- **Job:** clamp a socket's hub onto a prosthetic knee, and give two set screws something to press on so that the socket can't turn.
- **Datum:** the hub's inner ledge, on the coupling's axis.
- **Hub:** 18 mm bore, ledge 4.5 mm thick, in a recess 28 mm across.
- **Knee body, below the ledge:** a 13 mm square pocket with 2.5 mm corners, 5 mm deep. An M8 screw comes up through it, and its end reaches 1.3 mm above the datum.
- **Set screws:** two M5 screws from behind, 7 mm to each side and 5.7 mm above the datum. They end 7.5 mm behind the axis.
- **Socket floor:** rises to the rear at about 16° above the core.
- **Load:** 25 kN of screw tension, plus twist in both directions.
- **Quantity:** 1,500 a year, used in sweat.

The clamp force must go through the hub and nowhere else. The neck is therefore 4.1 mm long in a 4.5 mm ledge, and the tenon also stops 0.4 mm short of its pocket's floor.

The 12.95 mm square tenon has only 0.05 mm of play, so the core can't turn in the body. The 24 mm head bears on the ledge with 198 mm², or 126 MPa at 25 kN. At the back it has a flat from 3 mm up, wide enough for both set screws. Acting one to each side, they hold twist both ways.

The top slopes 16° with the socket's floor. The M8 thread runs right through, and about 10 mm of it is engaged.

Stainless 420 is investment cast close to shape. Shoulder, neck, tenon and thread are then cut in one set-up, which keeps them true to each other, and the piece is hardened to 32 HRC.

The part in build123d (millimetres):

```python
"""Coupling core."""

from math import cos, radians, sin
from build123d import *

LEAD_IN = 0.4
DECK = 130
TENON, TENON_R, TENON_DEPTH, TENON_PLAY = 13, 2.5, 5, 0.05
CORE_THREAD = 8
HUB_BORE, LEDGE = 18, 134.5
CORE_D, CORE_TOP, CORE_SLOPE, CORE_FLAT, CORE_MOUTH = 24, 140.5, 16, 7.5, 10
CORE_SHELF, CORE_PLAY, CORE_GAP = 3, 0.1, 0.4
CORE_NECK = LEDGE - DECK - CORE_GAP
CORE_FOOT = CORE_NECK + TENON_DEPTH
ON = (Align.CENTER, Align.CENTER, Align.MIN)
UNDER = (Align.CENTER, Align.CENTER, Align.MAX)


def rims(part, axis, at):
    """The edges that lie wholly in the plane square to that axis at that place."""
    index = tuple(axis.direction).index(1)
    return part.edges().filter_by(lambda e: all(abs(tuple(e @ t)[index] - at) < 1e-4 for t in (0, 0.3, 0.6, 1)))


def coupling_core_casting(stock=0):
    """The core's cast shape, with stock on the head's underside, the neck and the tenon. The finished underside of the head lies on z = 0."""
    with BuildPart() as part:
        with Locations((0, 0, -stock)):
            Cylinder(CORE_D / 2, CORE_D, align=ON)
        split(bisect_by=Plane((0, 0, CORE_TOP - LEDGE), z_dir=(0, -sin(radians(CORE_SLOPE)), cos(radians(CORE_SLOPE)))), keep=Keep.BOTTOM)
        # Flat for the set screws, and the mouth of the thread
        with Locations((0, CORE_FLAT, CORE_SHELF)):
            Box(2 * CORE_D, CORE_D, CORE_D, align=(Align.CENTER, Align.MIN, Align.MIN), mode=Mode.SUBTRACT)
        fillet(rims(part, Axis.Z, CORE_SHELF).filter_by(GeomType.LINE), LEAD_IN)
        with Locations(Location((0, 0, CORE_TOP - LEDGE), (CORE_SLOPE, 0, 0))):
            Cone(CORE_MOUTH / 4, CORE_MOUTH / 2, CORE_MOUTH / 4, align=UNDER, mode=Mode.SUBTRACT)
        Cylinder((HUB_BORE - CORE_PLAY) / 2 + stock, CORE_NECK + stock, align=UNDER)
        with BuildSketch(Plane.XY.offset(-CORE_NECK - stock)):
            RectangleRounded(TENON - TENON_PLAY + 2 * stock, TENON - TENON_PLAY + 2 * stock, TENON_R + stock)
        extrude(amount=-TENON_DEPTH)
        if stock:
            fillet(rims(part, Axis.Z, -stock).sort_by(SortBy.LENGTH)[0], stock)
    return part.part


with BuildPart() as part:
    add(coupling_core_casting())
    chamfer(rims(part, Axis.Z, -CORE_NECK).sort_by(SortBy.LENGTH)[-1], LEAD_IN)
    chamfer(rims(part, Axis.Z, -CORE_FOOT), LEAD_IN)
    Cylinder(CORE_THREAD / 2, 2 * CORE_D, mode=Mode.SUBTRACT)

result = part.part
```
